Design the carrier for an encoder board and its battery inside a robot's connector box. It hangs on the removable connector plate, so that everything comes out together for service.

Datum: centre of the plate's inner face. "Depth" runs into the box, "side" is horizontal.

- The plate has two M3 threads at side 22 mm, 30 mm above and below centre.
- A round socket sits in the plate at side -1 mm, 23 mm below centre. Its barrel, 31.8 mm across, reaches 8 mm into the box.
- The board is 60 x 70 mm (depth x height), centred at depth 59 mm, with four M3 fixings on a 51 x 61 mm pattern. Its back lies at side 22 mm.
- The battery, 24 g, rests its back at side 30.5 mm. Its two M3 fixings are at depth 19 mm, 62 mm apart in height.
- Everything passes through an opening 70 mm wide and 92 mm high, centred on the datum.
- Dry indoor air; the box swings with nothing and sees only light vibration.
- Quantity: 2,000 a year.

Two flat faces at a right angle do the whole job, so this is one piece of 1.5 mm galvanised steel, laser cut and bent once. No mould is needed, and the zinc is protection enough indoors.

The long leg runs 92 mm deep, 3 mm past the board's far edge, and is 76 mm high, which covers the 70 mm board and passes the 92 mm opening. Its outer face lies at side 32 mm, 3 mm inside the opening's edge. The battery's nuts stand 1.5 mm proud of that face, and the ends of its M3 x 6 screws 2.5 mm (6 mm less the battery's 2 mm ear and the sheet). That leaves 0.5 mm on the way in, so the screws may not be longer.

The foot is 16 mm wide and turns toward the middle, where the plate's threads are. It ends at side 16 mm, 1.1 mm short of the socket's barrel. Its two 3.4 mm holes stay more than 5 mm from the bend, so bending does not distort them. The inside bend radius equals the sheet thickness.

Six holes take pressed-in fasteners: four of 4.2 mm for standoffs that hold the board 8.5 mm off the sheet, and two of 4.25 mm for the battery's nuts. Board and battery are then screwed on from one side, with no loose nuts to hold.

All six holes are toleranced +0.08/0, never under size: the fasteners' shanks measure 4.2 mm and must drop in before they are pressed. A hole of 4.16 mm would be 0.04 mm too tight for them.

The model, in build123d:

```python
"""Board bracket."""

from functools import cache
from build123d import *

CLEAR = {2.5: 2.9, 3: 3.4, 4: 4.5, 5: 5.5, 6: 6.6, 8: 9}
HOOD_X = -185
PANEL_Z = 78
SHELF_Y, SHELF_L, SHELF_H, SHELF_T, SHELF_FOOT = 32, 92, 76, 1.5, 16      # board bracket
SHELF_SCREWS = [(22, PANEL_Z + z) for z in (-30, 30)]
BOARD_X = -126
BOARD_HOLES = [(u, v) for u in (-25.5, 25.5) for v in (-30.5, 30.5)]
CELL_X, CELL_SCREWS = -166, 62      # battery
STANDOFF_HOLE, NUT_HOLE = 4.2, 4.25      # each +0.08/0: the shanks drop in before they are pressed


def far(y, x=0, z=0):
    """A face at y that looks toward -y; its own x and y are the part's x and z."""
    return Plane((x, y, z), (1, 0, 0), (0, -1, 0)).location


def front(x, y=0, z=0):
    return Plane((x, y, z), (0, 1, 0), (1, 0, 0)).location


def revolved(profile):
    """A solid of revolution about z from (r, z) points."""
    return Solid.revolve(Face(Wire.make_polygon([(r, 0, z) for r, z in profile])), 360, Axis.Z)


def rod(d, z0, z1):
    return revolved([(0, z0), (d / 2, z0), (d / 2, z1), (0, z1)])


def board_posts(y):
    return [far(y, BOARD_X + u, PANEL_Z + v) for u, v in BOARD_HOLES]


def cell_screws(y):
    return [far(y, CELL_X, PANEL_Z + s * CELL_SCREWS / 2) for s in (-1, 1)]


@cache
def make_board_bracket():
    """An angle of sheet on the inside of the connector plate.

    The brief's datum lies at (-185, 0, 78); depth runs along +x, side along +y, and +z is up.
    """
    corner = (HOOD_X, SHELF_Y)
    with BuildPart() as part:
        with BuildSketch(Plane.XY.offset(PANEL_Z)) as section:
            Polygon(corner, (HOOD_X, SHELF_Y - SHELF_FOOT), (HOOD_X + SHELF_T, SHELF_Y - SHELF_FOOT), (HOOD_X + SHELF_T, SHELF_Y - SHELF_T),
                    (HOOD_X + SHELF_L, SHELF_Y - SHELF_T), (HOOD_X + SHELF_L, SHELF_Y), align=None)
            fillet(section.vertices().sort_by_distance((HOOD_X + SHELF_T, SHELF_Y - SHELF_T, 0))[0], SHELF_T)
            fillet(section.vertices().sort_by_distance((*corner, 0))[0], 2 * SHELF_T)
        extrude(amount=SHELF_H / 2, both=True)
        add([front(HOOD_X, *p) * rod(CLEAR[3], -1, 3) for p in SHELF_SCREWS], mode=Mode.SUBTRACT)
        add([p * rod(STANDOFF_HOLE, -1, 3) for p in board_posts(SHELF_Y)], mode=Mode.SUBTRACT)
        add([p * rod(NUT_HOLE, -1, 3) for p in cell_screws(SHELF_Y)], mode=Mode.SUBTRACT)
    return part.part


result = make_board_bracket()
```
